We need 200,000 a year of the cover that closes the underside of a tiny servo. Heights are from its outer floor, X runs from the middle toward the motor, and Y is across.

It meets the case at height 3.7, where the case offers four 0.9 mm holes, 2 mm deep, 18.1 mm apart in X and 6.4 in Y. A circuit board, 10 x 7.1 mm, centred at X -2.9, has its underside at 2.4. It is pressed from below onto two pegs of the case, 0.8 mm long, and must not work loose in the post. The motor stands at X 6.4; its tail, 2 mm across, ends at 0.9 and must not drop out of its seat.

Three wires, each 0.7 mm thick and 0.72 mm apart, leave at the -X end. The plug goes on after threading. The whole must pass an opening of 20.5 x 8.7 mm with 0.2 mm left for labels and tape, which also holds the cover on.

This is a shallow tray that carries little load, so I mould it in PA6 with a 0.46 mm floor and walls. It is 20 x 8.3 mm at the seam and drafts inward below, so it passes the opening with its tape.

Four ledges rise from the floor at the long walls to 2.3 mm, 0.1 mm under the board. The board can't leave its pegs, yet the ledges don't hold the cover open. A 1 mm post under the motor stops at 0.75 mm, 0.15 mm short of the tail, for the same reason.

The wires are 2.14 mm wide side by side. Their window is 2.3 mm wide and 1.4 mm high, cut through the edge between floor and end wall, so the mould half that forms the outside can form it without a slide.

One round ribbed peg locates the cover. The other three are diamonds, 0.6 mm at the waist, and tolerate 0.15 mm of pitch error.

CAD program (build123d, mm):

```python
"""Bottom cover."""

import math
from build123d import *

LENGTH, WIDTH, CORNER = 20, 8.3, 0.8
WALL, EDGE, INNER_EDGE, DRAFT = 0.46, 0.5, 0.2, 0.6
LOWER_SEAM = 3.7
SLOPE = math.tan(math.radians(DRAFT))
LEAD_IN, FLOAT, CLEAR = 0.1, 0.1, 0.15
SEAT_PLAY, CRUSH, RIB_D, RIBS = 0.04, 0.1, 0.3, 6
OUTPUT_X, OUTPUT_TO_B, B_TO_A, A_TO_MOTOR = -5.8, 4.65, 4.25, 3.3
PIN_B_X = OUTPUT_X + OUTPUT_TO_B
PIN_A_X = PIN_B_X + B_TO_A
MOTOR_X = PIN_A_X + A_TO_MOTOR
PEG_HOLE = 0.9
PEG_INSET = 0.95
PEG_LENGTH = 1.8
POST_R = 0.85
PEG_PITCH = (LENGTH - 2 * PEG_INSET, WIDTH - 2 * PEG_INSET)
DIAMOND_WAIST = 0.6  # three of the four pegs are relieved to this, which gives their holes 0.15 each way
WINDOW_WIDE, WINDOW_IN, WINDOW_HIGH, WINDOW_CORNER = 2.3, 1.4, 1.4, 0.25
BOARD_X, BOARD_Z = -2.9, 2.4
LEDGE_WIDE, FINGER, REST_D = 0.65, 0.7, 1.0
BOARD_PEG_AT = (4.1, 2.6)
CAN_LONG = 9.3
MOTOR_FACE = 10.9
CAP_HIGH = 0.1
TAIL_HIGH = 0.6
UP = (Align.CENTER, Align.CENTER, Align.MIN)


def level(z):
    return Plane.XY.offset(z)


def bottom_edges(builder):
    return builder.edges().group_by(Axis.Z)[0]


def drafted_pin(d, long, lead_in=0, mouth=0):
    """A peg or core pin along +Z, d at its root, with a chamfered end or a flared mouth."""
    r, r_end = d / 2, d / 2 - long * SLOPE
    root = [(r + mouth, 0), (r, mouth)] if mouth else [(r, 0)]
    end = [(r_end, long - lead_in), (r_end - lead_in, long)] if lead_in else [(r_end, long)]
    with BuildPart(mode=Mode.PRIVATE) as pin:
        with BuildSketch(Plane.XZ):
            Polygon((0, 0), *root, *end, (0, long), align=None)
        revolve(axis=Axis.Z)
    return pin.part


def ribbed_peg(hole=PEG_HOLE, long=PEG_LENGTH):
    """A peg along +Z: a little slim for its hole, with crush ribs and a pointed end."""
    with BuildPart(mode=Mode.PRIVATE) as peg:
        add(drafted_pin(hole - SEAT_PLAY, long))
        with PolarLocations((hole + CRUSH - RIB_D) / 2, RIBS):
            add(drafted_pin(RIB_D, long))
        add(drafted_pin(hole + 2 * CRUSH, long, 2.5 * LEAD_IN), mode=Mode.INTERSECT)
    return peg.part


def diamond_peg():
    """A peg along +Z that is relieved along X; its two crests grip the hole along Y, as crush ribs do."""
    waist, crest = DIAMOND_WAIST / 2, RIB_D / 2
    flank = math.asin((DIAMOND_WAIST - RIB_D) / (PEG_HOLE + CRUSH - RIB_D))
    x, y = waist / math.cos(flank), waist / math.sin(flank)
    with BuildPart(mode=Mode.PRIVATE) as peg:
        with BuildSketch() as diamond:
            Polygon((x, 0), (0, y), (-x, 0), (0, -y), align=None)
            fillet([v for v in diamond.vertices() if abs(v.Y) > y / 2], crest)
            fillet([v for v in diamond.vertices() if abs(v.X) > waist], waist)
        extrude(amount=PEG_LENGTH)
        draft(peg.faces().sort_by(Axis.Z)[1:-1], Plane.XY, DRAFT)
        add(drafted_pin(PEG_HOLE + 2 * CRUSH, PEG_LENGTH, 2.5 * LEAD_IN), mode=Mode.INTERSECT)
    return peg.part


def cover_pegs():
    """The cover's four pegs, along +Z. The round one, in the -X, -Y corner, locates it; the diamonds are relieved toward that one, so unequal shrinkage doesn't bind them."""
    first, *others = (corner.position for corner in GridLocations(*PEG_PITCH, 2, 2).local_locations)
    with BuildPart(mode=Mode.PRIVATE) as pegs:
        add(Pos(first) * ribbed_peg())
        with Locations(*[Plane(corner, x_dir=corner - first, z_dir=(0, 0, 1)) for corner in others]):
            add(diamond_peg())
    return pegs.part


def case_block(high, inset=0):
    """The case's outline drawn up from a seam at z = 0, with draft."""
    with BuildPart(mode=Mode.PRIVATE) as block:
        with BuildSketch():
            RectangleRounded(LENGTH - 2 * inset, WIDTH - 2 * inset, CORNER - inset)
        extrude(amount=high, taper=DRAFT)
    return block.part


def case_room(high):
    """The room inside the walls, from a seam at z = 0, less the four corner posts."""
    with BuildPart(mode=Mode.PRIVATE) as room:
        with BuildSketch():
            Rectangle(LENGTH - 2 * WALL, WIDTH - 2 * WALL)
        extrude(amount=high, taper=DRAFT)
        with GridLocations(*PEG_PITCH, 2, 2):
            Cone(POST_R, POST_R + high * SLOPE, high, align=UP, mode=Mode.SUBTRACT)
        fillet([e for e in room.edges() if e.bounding_box().size.Z > high / 2], INNER_EDGE + 0.05)
    return room.part


with BuildPart() as cover:
    add(Pos(0, 0, LOWER_SEAM) * Rot(180, 0, 0) * case_block(LOWER_SEAM))
    fillet(bottom_edges(cover), EDGE)
    with BuildPart(mode=Mode.SUBTRACT) as room:
        add(Pos(0, 0, LOWER_SEAM) * Rot(180, 0, 0) * case_room(LOWER_SEAM - WALL))
        fillet(bottom_edges(room), INNER_EDGE)
    # four ledges keep the board on its pegs, and a rest keeps the motor in its seat
    with BuildSketch(level(WALL / 2)):
        with Locations((BOARD_X, 0)), GridLocations(2 * BOARD_PEG_AT[0], WIDTH - 2 * WALL - LEDGE_WIDE + INNER_EDGE, 2, 2):
            Rectangle(FINGER, LEDGE_WIDE + INNER_EDGE)
    extrude(amount=BOARD_Z - FLOAT - WALL / 2, taper=DRAFT)
    add(Pos(MOTOR_X, 0, WALL) * drafted_pin(REST_D, MOTOR_FACE - CAN_LONG - CAP_HIGH - TAIL_HIGH - CLEAR - WALL, LEAD_IN))
    # window for the lead, through floor and end wall
    with BuildSketch():
        with Locations((-LENGTH / 2, 0)):
            RectangleRounded(2 * WINDOW_IN, WINDOW_WIDE, WINDOW_CORNER)
    extrude(amount=WINDOW_HIGH, taper=DRAFT, mode=Mode.SUBTRACT)
    add(Pos(0, 0, LOWER_SEAM) * cover_pegs())

result = cover.part
```
